Design the body that holds a frameless servo motor's stator round a rotor fixed to a ball screw. The datum is its front face, on the screw's axis. In front, a bearing block offers a spigot 34 mm in diameter and 3 mm long. The stator is 50 mm in diameter and starts 14 mm behind the datum; it is 28 mm long on one axis of the machine and 14 mm on the other, and one housing must suit both. Its end windings are 44 mm in diameter, stand out 6 mm at each end and need 2 mm of air. At 56 mm a rear plate closes the motor with a 50 mm spigot, 3 mm long. Four M4 screws run from that plate to the block, 28 mm to each side and 13 mm above and below the axis. The gap between rotor and stator is 0.5 mm, peak torque 1.9 N m, and the housing is part of the earth path. Twenty are made a year.

With only 0.5 mm between rotor and stator, the bore for the front spigot and the stator's seat must run true to each other. Both are bored in one set-up, from the rear, in a 70 x 60 x 56 mm block of 6061.

There are three steps. The 50 mm bore goes 42 mm deep and takes either stator and the rear plate's spigot. It ends at a shoulder 1 mm wide, which sets the stator's place without measuring. In front of that, 48 mm gives the windings their 2 mm of air. A 4 mm front wall remains, with the 34 mm bore through it.

The stator is bonded in. Peak torque is 1.9 N m / 25 mm = 76 N round the seat, spread over some 4,400 mm², so the bond is hardly loaded.

Above and below the bore 5 mm of wall is left, and 3.6 mm between the bore and the screw holes. The surface stays bare, because anodising would insulate the earth path.

The part in build123d (millimetres):

```python
"""Motor housing. It stands on its datum, the front face: z runs to the rear, and y is the brief's up."""

from build123d import *

CLEAR = {3: 3.4, 4: 4.5, 5: 5.5, 6: 6.6, 8: 9, 10: 11}
LEAD_IN = 0.5  # on seats and pilots
STAGE_W = 70
BLOCK_L = 22
BLOCK_SPIGOT = 34
MOTOR_H = 60
MOTOR_L = 56
MOTOR_R = 10
MOTOR_WALL = 4
STATOR_D = 50
COIL_D = 44
COIL_GAP = 2  # air round the potted end windings
MOTOR_SCREWS = [(y, z) for y in (-28, 28) for z in (-13, 13)]
STACK_AT = 36
UP = (0, 0, 1)
DOWN = (0, 0, -1)
RIGHT = (1, 0, 0)
REAR = (0, 1, 0)
HANGING = (Align.CENTER, Align.CENTER, Align.MAX)


def at(point, z=UP, x=None):
    """A place at the point whose z looks the given way."""
    return Plane(point, x_dir=x or (REAR if abs(z[0]) > 0.9 else RIGHT), z_dir=z).location


def holes(points, d, depth, way=UP):
    """Round holes that go in at the points of a face which looks the given way."""
    with Locations(*[at(p, way) for p in points]):
        Cylinder(d / 2, depth, align=HANGING, mode=Mode.SUBTRACT)


def lead_in(point, d, way=UP, size=LEAD_IN):
    with Locations(at(point, way)):
        Cone(d / 2, d / 2 + size, size, align=HANGING, mode=Mode.SUBTRACT)


def flat(w, h, t, drilled=(), centre=(0, 0), r=0):
    """A plate on z = 0 with through holes, given as (points, diameter)."""
    with BuildPart() as plate:
        with BuildSketch():
            with Locations(centre):
                RectangleRounded(w, h, r) if r else Rectangle(w, h)
            for points, d in drilled:
                with Locations(*points):
                    Circle(d / 2, mode=Mode.SUBTRACT)
        extrude(amount=t)
    return plate.part


top = [(0, 0, MOTOR_L)]
with BuildPart() as housing:
    add(flat(STAGE_W, MOTOR_H, MOTOR_L, [([(0, 0)], BLOCK_SPIGOT), (MOTOR_SCREWS, CLEAR[4])], r=MOTOR_R))
    holes(top, COIL_D + 2 * COIL_GAP, MOTOR_L - MOTOR_WALL)
    holes(top, STATOR_D, MOTOR_L + BLOCK_L - STACK_AT)
    lead_in(top[0], STATOR_D)
    lead_in((0, 0, 0), BLOCK_SPIGOT, DOWN)

result = housing.part
```
